This pin carries a cam roller between two flat steel plates in an oil-filled door closer.

Measured from the middle of the pin, the plates' inner faces are at ±5.1 mm and their outer faces at ±8.1 mm. The 16 mm roller turns on a bought needle cage, K 8 × 11 × 10, which runs directly on the pin. The plates' holes will be made to suit your pin; the nearest plate edge is 7.4 mm from its axis.

The roller presses on the pin with up to 3.2 kN, square to its axis, through 500,000 door cycles. The pin also has to hold the two plates together at their spacing. One plate slides over a flat boss with 0.1 mm of clearance, so the ends must not stand proud.

There are two in each closer, so 100,000 a year.

Needles running on the pin need a hard, ground track, while a flush permanent joint is easiest with soft ends that can be riveted. One piece of 16MnCr5 gives both: the 8 mm journal is case hardened and ground, and the ends stay soft.

The journal is 10.2 mm long. At each end it steps down to 5.95 mm, which leaves a shoulder of 1 mm all round that sets the plates' spacing. The ends pass through 6 mm holes and are riveted into 90° countersinks, filling them to 8 mm at the outer face. Nothing stands proud of ±8.1 mm.

The 3.2 kN is shared by two ends of 27.8 mm² each, so the shear stress is 58 MPa. A full 8 mm end would have no shoulder, and its larger hole would leave less plate toward the near edge.

CAD program (CadQuery, mm):

```python
"""Roller pin."""

import cadquery as cq

PLATE_T = 3
PLATE_GAP = 10.2
PIN_D = 8
FRONT_RIVET = (6, 8)
RIVET_PLAY = 0.05
d = PIN_D
rivet = FRONT_RIVET

end, head = rivet[0] - RIVET_PLAY, rivet[1]
shoulder = PLATE_GAP / 2
top = shoulder + PLATE_T
neck = top - (head - end) / 2

result = (
    cq.Workplane("XZ")
    .polyline([
        (0, -top),
        (head / 2, -top),  # riveted flush in the plates
        (end / 2, -neck),
        (end / 2, -shoulder),
        (d / 2, -shoulder),
        (d / 2, shoulder),
        (end / 2, shoulder),
        (end / 2, neck),
        (head / 2, top),
        (0, top),
    ])
    .close()
    .revolve(360, (0, 0, 0), (0, 1, 0))
)
```
